The underside of a transceiver cage has to be closed from its mouth back to two connector bodies that begin 48 mm behind it. Side walls 0.25 thick, 0.5 off the board from 7.4 to 47.8, have inner faces 14.125 from the middle and bound the ports, so nothing may stand inside them or more than 0.25 above the board; their outward catches, 1.4 wide, rise from 1.5 to 3.0 above the board at 11.6, 23.7 and 39.6 behind the mouth, and their spring fingers need the first 7.2 mm free outside. Pins with shoulders 1.6 wide go down through the plate from both walls and from a 0.25 divider in the middle, at 11.6 and every 8.1 to 44.0; the panel's edge lies 0.375 below the plate, 4.5 to 6 back, and must touch it electrically, while the board starts at 9. The yearly need is 200,000.

The ports leave no room for flanges inside, so mine turn up outside the walls. They start at 7.6, just behind the wall fingers, and the plate ends at 47.6, short of the connectors.

I stamp it in a progressive die from 0.25 hard nickel silver, because it carries springs of its own. Six fingers point down and rearward ahead of the board's edge. They stand 0.59 proud, so a panel 0.375 away presses them in by 0.22.

Three ears on each flange have windows 1.8 wide and 1.5 high, from 1.6 to 3.1 up. They slide over the catches, whose ends then stand 0.1 below the windows' upper edges and stop the floor from dropping. The bends are cut away round the walls' pins, and slots of 1.8 x 0.35 pass those of the divider.

The model, in CadQuery:

```python
"""Floor. Its flanges lie outside the walls, and their ears snap over the walls' catches."""

import cadquery as cq

T, R = 0.25, 0.25  # hard-rolled sheet, inside radius of its bends
PLAY = 0.2  # between pieces that slide or snap together
PORT_W = 14
PITCH = PORT_W + T
SIDES = (-1, 1)
COLUMNS = [s * PITCH / 2 for s in SIDES]
LANE = 4
FINGER_ROOT, FINGER_W, FINGER_L, STUB_L = 0.8, 1, 6.4, 0.7  # fingers point rearward; a stub stays at the window's far end
FINGER_PATH, FINGER_GAP = [(0, 0), (0.4, 0), (4.6, 0.6), (5.3, 0.4)], 0.45  # an INF-8074 bezel, 0.375 below the plate, presses it in by 0.2
FINGER_Y = [y + d for y in COLUMNS for d in (-LANE, 0, LANE)]
CATCH_W, CATCH_L = 1.4, 1.5
CATCH_HOLE_W, CATCH_HOLE_AT = CATCH_W + 2 * PLAY, CATCH_L / 2 + PLAY / 2  # the window that takes a catch; its middle from the root
SHOULDER = 1.6
PIN_X = [11.6 + 8.1 * i for i in range(5)]
SLOT = T + 0.1
FLANGE_X, FLOOR_END, FLANGE_H, EAR_W, EAR_H = 7.6, 47.6, 3, 4.4, 4.1
EARS, EAR_CATCH_Z = (11.6, 23.7, 39.6), 1.5
FROM_X = (False, True, True)


def bent_finger():
    """A strip of the cage's sheet, bent along the finger's centre line of (x, z)."""
    path = [cq.Vector(x, z) for x, z in FINGER_PATH]
    runs = [(b - a).normalized() for a, b in zip(path, path[1:])]
    normals = [cq.Vector(-d.y, d.x) for d in runs]
    miters = [(m + n) * (1 / (1 + m.dot(n))) for m, n in zip(normals, normals[1:])]
    offsets = [normals[0], *miters, normals[-1]]
    upper = [p + m * (T / 2) for p, m in zip(path, offsets)]
    lower = [p - m * (T / 2) for p, m in zip(path, offsets)]

    def corner(p):
        return cq.selectors.NearestToPointSelector((p.x, 0, p.y))

    return (
        cq.Workplane("XZ", origin=(0, FINGER_W / 2, 0))
        .polyline([(p.x, p.y) for p in upper + lower[::-1]])
        .close()
        .extrude(FINGER_W)
        .edges(corner(upper[1]) + corner(lower[2]))
        .fillet(R)
        .edges(corner(lower[1]) + corner(upper[2]))
        .fillet(R + T)
    )


y = PITCH + T

# the floor with its two flanges, and the flat tongue in front of them
floor = (
    cq.Workplane("XY")
    .box(FLOOR_END - FLANGE_X, 2 * y + T, FLANGE_H, centered=(False, True, False))
    .edges("|X and <Z")
    .fillet(R + T)
    .faces(">Z or <X or >X")
    .shell(-T)
    .translate((FLANGE_X, 0, 0))
)
floor = floor.union(
    cq.Workplane("XY").box(FLANGE_X, 2 * PITCH - T, T, centered=(False, True, False))
)

# ears and their catch windows
ears = (
    cq.Workplane("XY")
    .pushPoints([(x, s * y, EAR_H - 1) for s in SIDES for x in EARS])
    .box(EAR_W, T, 2)
    .edges("|Y")
    .fillet(0.3)
)
catch_holes = (
    cq.Workplane("XY")
    .pushPoints([(x, s * y, EAR_CATCH_Z + CATCH_HOLE_AT) for s in SIDES for x in EARS])
    .box(CATCH_HOLE_W, 2 * T, CATCH_L)
)
floor = floor.union(ears).cut(catch_holes)

# the walls' pins pass through the bend
bend_slots = (
    cq.Workplane("XY")
    .pushPoints([(x, s * y) for s in SIDES for x in PIN_X])
    .box(SHOULDER + 2 * PLAY, 1.2, 1.8)
)
middle_slots = (
    cq.Workplane("XY")
    .pushPoints([(x, 0) for x in PIN_X])
    .box(SHOULDER + PLAY, SLOT, 1)
)
floor = floor.cut(bend_slots).cut(middle_slots)

# EMI fingers, bent downwards, each in its window
roots = [(FINGER_ROOT, y, T / 2) for y in FINGER_Y]
windows = (
    cq.Workplane("XY")
    .pushPoints(roots)
    .box(FINGER_L, FINGER_W + 2 * FINGER_GAP, 2 * T, centered=FROM_X)
)
finger = bent_finger().rotate((0, 0, 0), (1, 0, 0), 180).val()
fingers = cq.Workplane("XY").pushPoints(roots).eachpoint(lambda loc: finger.moved(loc))
stubs = (
    cq.Workplane("XY")
    .pushPoints([(FINGER_ROOT + FINGER_L - STUB_L, y, T / 2) for y in FINGER_Y])
    .box(STUB_L, FINGER_W, T, centered=FROM_X)
)
floor = floor.cut(windows).union(fingers).union(stubs)

result = floor
```
